Needed: 500 a year, as the frame of a small two-jaw gripper. Datum is the centre of its front plane, Z toward the tips.

- Front: flange 23.94 × 12.34 × 1 mm, corners R3.3, seats at Z 1.3 and must not turn; four M1.6 screws on 18.8 × 6 enter 3 mm
- Jaw levers: two, 8.2 mm wide, on 2 p6 pins along X at Y ±5.25, Z 3.2; eyes R1.7, their outer corners rounded R0.7 in plan; swing 10.8°; to be guided sideways. Their rails start at Z 6
- Lever arms and a 6 × 3.8 mm yoke move on the axis
- Two 3 mm posts at (±8.7, 0) enter from the back to Z 1.8, clamped and released from the sides; 3 mm screw heads pass along the same lines
- Loads: 4 N per pivot, 10 N on the back; a stop screw's tip presses at (5.3, 7.6)
- Within a 36 mm circle; conducts static

Pressed pins and a screw tip bear directly on this piece, so I mill it from 7075 rather than a softer grade.

The block is 29.5 × 15 × 5.7 mm, which leaves 0.3 mm to the rails. The levers' pocket is 8.28 mm wide, for 0.08 mm of end play, and 15.2 mm high. A 15 mm block would be cut through, so the middle rises to 17.5 mm and leaves 1.15 mm walls. A wider way, 9.6 × 4.8 mm, crosses the pocket for the arms.

Each pin slips through a 2.02 mm hole in one cheek and is pressed into 2.00 mm in the other. The holes are relieved to 2.25 mm for their outer 8 mm, so the pin bears only on 2.6 mm next to the lever.

The post bores are 3.1 mm and run right through, which lets the screw heads pass. An M3 thread from each side meets them for clamping. A low fluted pad stands on the front beside each long side of the flange's recess.

The part in FreeCAD (millimetres):

```python
"""Body. Origin in the middle of the front face. A pivot pin slips through the +X cheek and is pressed into the other."""

import math
import FreeCAD as App
import Part
from FreeCAD import Vector

SCREW_D = 1.6
CLAMP_D = 3
LEAD_IN = 0.3
PIN_D = 2
SLIP_BORE = 2.02
BODY_AT, BODY_W, BODY_H, BODY_T, BODY_CORNER, BACK_EDGE = 14, 29.5, 15, 5.7, 0.7, 0.3
CROWN_W, CROWN_H, CROWN_R = 13.8, 17.5, 3
PAD_W, PAD_T, FLUTE_R = 11.8, 0.3, 0.5  # a round flute runs down each side of the pad
RECESS_W, RECESS_H, RECESS_R = 24, 12.4, 3
RECESS_DEPTH = 1.3
FLANGE_SCREWS = (18.8, 6)
PIVOT_AT, PIVOT_Y = 17.2, 5.25
PIVOT_RELIEF_D, PIVOT_RELIEF_L = 2.25, 8  # the pin bears only beside the lever
POCKET_AT, POCKET_H, POCKET_R, END_PLAY = 15.1, 15.2, 1.1, 0.08  # its walls guide the levers' lugs
LINKWAY_W, LINKWAY_H = 9.6, 4.8  # room for the arms and their pins
POST_X, POST_BORE = 8.7, 3.1  # the screws with 3 mm heads and their key pass through these bores too
LEVER_W = 8.2
POCKET_W = LEVER_W + END_PLAY


def body_outline():
    rise = (CROWN_H - BODY_H) / 2
    run = math.sqrt(2 * CROWN_R * rise - rise**2)
    half_angle = math.asin(run / CROWN_R) / 2
    foot = Vector(CROWN_W / 2 + run, BODY_H / 2, 0)
    middle = foot + Vector(-CROWN_R * math.sin(half_angle), CROWN_R * (1 - math.cos(half_angle)), 0)
    top = Vector(CROWN_W / 2, CROWN_H / 2, 0)
    corner = [
        Vector(BODY_W / 2, 0, 0),
        Vector(BODY_W / 2, BODY_H / 2 - BODY_CORNER, 0),
        Vector(BODY_W / 2 - BODY_CORNER, BODY_H / 2, 0),
        foot,
    ]
    edges = [Part.makeLine(a, b) for a, b in zip(corner, corner[1:])]
    edges.append(Part.Arc(foot, middle, top).toShape())
    edges.append(Part.makeLine(top, Vector(0, CROWN_H / 2, 0)))
    edges += [e.mirror(Vector(0, 0, 0), Vector(1, 0, 0)) for e in reversed(edges)]
    edges += [e.mirror(Vector(0, 0, 0), Vector(0, 1, 0)) for e in reversed(edges)]
    return Part.Face(Part.Wire(edges))


def rounded_rectangle(width, height, radius, z):
    x, y = width / 2 - radius, height / 2 - radius
    arcs = [
        Part.makeCircle(radius, Vector(cx, cy, z), Vector(0, 0, 1), start, start + 90)
        for cx, cy, start in ((x, y, 0), (-x, y, 90), (-x, -y, 180), (x, -y, 270))
    ]
    edges = []
    for before, arc in zip(arcs[-1:] + arcs[:-1], arcs):
        edges += [Part.makeLine(before.Vertexes[-1].Point, arc.Vertexes[0].Point), arc]
    return Part.Wire(edges)


pivot = PIVOT_AT - BODY_AT
body = body_outline().extrude(Vector(0, 0, BODY_T)).removeSplitter()
body = body.makeChamfer(BACK_EDGE, [e for e in body.Edges if e.CenterOfMass.z > BODY_T - 0.01])

pad_w = PAD_W + FLUTE_R
pad = Part.makeBox(pad_w, CROWN_H, PAD_T, Vector(-pad_w / 2, -CROWN_H / 2, -PAD_T))
body = body.fuse(pad).removeSplitter()
for side in (1, -1):
    flute_at = Vector(side * (PAD_W / 2 + FLUTE_R), -CROWN_H, -PAD_T)
    body = body.cut(Part.makeCylinder(FLUTE_R, 2 * CROWN_H, flute_at, Vector(0, 1, 0)))

recess = Part.Face(rounded_rectangle(RECESS_W, RECESS_H, RECESS_R, RECESS_DEPTH - BODY_T))
body = body.cut(recess.extrude(Vector(0, 0, BODY_T)))
flare = LEAD_IN + PAD_T
lead_in = Part.makeLoft([
    rounded_rectangle(RECESS_W + 2 * flare, RECESS_H + 2 * flare, RECESS_R + flare, -PAD_T),
    rounded_rectangle(RECESS_W, RECESS_H, RECESS_R, LEAD_IN),
], True, True)
body = body.cut(lead_in)

for width, height in ((POCKET_W, POCKET_H), (LINKWAY_W, LINKWAY_H)):
    pocket = Part.Face(rounded_rectangle(width, height, POCKET_R, POCKET_AT - BODY_AT))
    body = body.cut(pocket.extrude(Vector(0, 0, BODY_T)))
pocket_edges = [
    e for e in body.Edges
    if e.CenterOfMass.z > BODY_T - 0.01
    and abs(e.CenterOfMass.x) < LINKWAY_W / 2 + 0.01
    and abs(e.CenterOfMass.y) < POCKET_H / 2 + 0.01
]
body = body.makeChamfer(LEAD_IN, pocket_edges)

for x in (-FLANGE_SCREWS[0] / 2, FLANGE_SCREWS[0] / 2):
    for y in (-FLANGE_SCREWS[1] / 2, FLANGE_SCREWS[1] / 2):
        body = body.cut(Part.makeCylinder(SCREW_D / 2, BODY_T, Vector(x, y, 0)))
for x in (POST_X, -POST_X):
    body = body.cut(Part.makeCylinder(POST_BORE / 2, BODY_T, Vector(x, 0, 0)))
    body = body.cut(Part.makeCone(POST_BORE / 2, POST_BORE / 2 + LEAD_IN, LEAD_IN, Vector(x, 0, BODY_T - LEAD_IN)))
for side, land in ((1, SLIP_BORE), (-1, PIN_D)):
    inward = Vector(-side, 0, 0)
    body = body.cut(Part.makeCylinder(CLAMP_D / 2, BODY_W / 2 - POST_X, Vector(side * BODY_W / 2, 0, pivot), inward))
    for y in (PIVOT_Y, -PIVOT_Y):
        start = Vector(side * BODY_W / 2, y, pivot)
        body = body.cut(Part.makeCylinder(land / 2, BODY_W / 2, start, inward))
        body = body.cut(Part.makeCylinder(PIVOT_RELIEF_D / 2, PIVOT_RELIEF_L, start, inward))

result = body
Part.show(result)
```
